On a garden tool, a flat steel tang enters an oval aluminium handle tube. The collar covers that joint, keeps the tube's mouth from spreading and gives the steel shoulder something to seat on.

Interfaces, from the tube's mouth:
- Tube outline: oval, 28 × 20 mm. Each broad side has three flutes at 8 mm pitch, 0.7 mm deep, radius 2.5 mm.
- A liner's rim, 26 × 18 mm and 1.5 mm thick, lies on the tube's end.
- The tang is 17 × 3.5 mm, with 1.5 mm fillets where it widens to a 27 mm shoulder, whose outer corners are also rounded to 1.5 mm. It is driven in until the shoulder meets the collar.

The collar must stay on the tube by itself while the tang is driven in, despite extrusion tolerances. It sees rain, sap and knocks. Volume: 100,000 a year. The mould should have no slides.

A cap in polypropylene suits this: tough, indifferent to water, and mouldable in a plain open-and-shut tool.

The collar is 21 mm long with walls of about 2.2 mm and a 2.5 mm floor. After the floor and the liner's rim, 17 mm is left to sleeve the tube. Inside, it fits the 28 × 20 mm oval at the floor and opens by 0.3 mm a side toward the mouth, which gives both draft and a lead-in.

Six tapered ribs run in the tube's flutes. They clear the flute floors at the mouth and press in by 0.17 mm at the tube's end, so they crush to suit each extrusion and hold the collar on.

The floor's slot is 20.3 × 3.8 mm. The extra width clears the tang's root fillets and still leaves more than 1.5 mm of flat shoulder bearing on the floor at each side. The outer edge at the closed end is rounded to 2 mm.

CAD program (FreeCAD, mm):

```python
"""Collar. A cap over the tube's mouth, shut in between the tang's shoulder and the liner's rim.

z = 0 is the closed end, against the shoulder; +z runs along the tube, whose mouth lies at z = 4.
"""

import FreeCAD as App
import Part
from FreeCAD import Vector
from math import radians, sqrt, tan

SHEET = 3.5
SHOULDER_R = 1.5
TANG_W = 17
TUBE_W, TUBE_H = 28, 20
FLUTE_PITCH = 8
FLUTE_DEPTH = 0.7
PLAY, CRUSH = 0.15, 0.2  # a side: the slot clears the tang by PLAY, as the ribs clear the flutes at the collar's open end; at its floor they are too deep by CRUSH
CRUSH_R = 1.5  # the collar's ribs in the flutes
COLLAR_L, COLLAR_WALL, COLLAR_R, DRAFT = 21, 2.5, 2, 1
SLOT_W, SLOT_H = TANG_W + 2 * PLAY, SHEET + 2 * PLAY


def off_oval(x, up, out):
    """The place that lies so far outside the tube's oval, above (up = 1) or below x."""
    a, b = TUBE_W / 2, TUBE_H / 2
    on = Vector(x, up * b * sqrt(1 - (x / a) ** 2), 0)
    return on + Vector(on.x / a**2, on.y / b**2, 0).normalize() * out


def flutes(out, xs=(-FLUTE_PITCH, 0, FLUTE_PITCH)):
    """The centres of the flutes, or of ribs that run in them."""
    return [off_oval(x, up, out) for x in xs for up in (1, -1)]


def oval(a, b, z):
    """An elliptical wire with half-axes a along x and b along y, at height z."""
    return Part.Wire(Part.Ellipse(Vector(0, 0, z), a, b).toShape())


a, b, lean = TUBE_W / 2 + COLLAR_WALL, TUBE_H / 2 + COLLAR_WALL, COLLAR_L * tan(radians(DRAFT))
collar = Part.makeLoft([oval(a - lean, b - lean, 0), oval(a, b, COLLAR_L)], True)
collar = collar.makeFillet(COLLAR_R, [e for e in collar.Edges if e.BoundBox.ZMax < COLLAR_R])

cavity = Part.makeLoft(
    [
        oval(TUBE_W / 2, TUBE_H / 2, COLLAR_WALL),
        oval(TUBE_W / 2 + 2 * PLAY, TUBE_H / 2 + 2 * PLAY, COLLAR_L),
    ],
    True,
)

# a tapered crush rib in each flute, its seam turned into the wall
ribs = []
for p in flutes(CRUSH_R - FLUTE_DEPTH - CRUSH):
    foot = p + Vector(0, 0, COLLAR_WALL)
    rib = Part.makeCone(CRUSH_R, CRUSH_R - CRUSH - PLAY, COLLAR_L - COLLAR_WALL, foot)
    ribs.append(rib.rotated(foot, Vector(0, 0, 1), 90 if p.y > 0 else -90))

slot_l = SLOT_W + 2 * SHOULDER_R
slot = Part.makeBox(slot_l, SLOT_H, COLLAR_WALL, Vector(-slot_l / 2, -SLOT_H / 2, 0))

result = collar.cut(cavity.cut(ribs)).cut(slot)
Part.show(result)
```
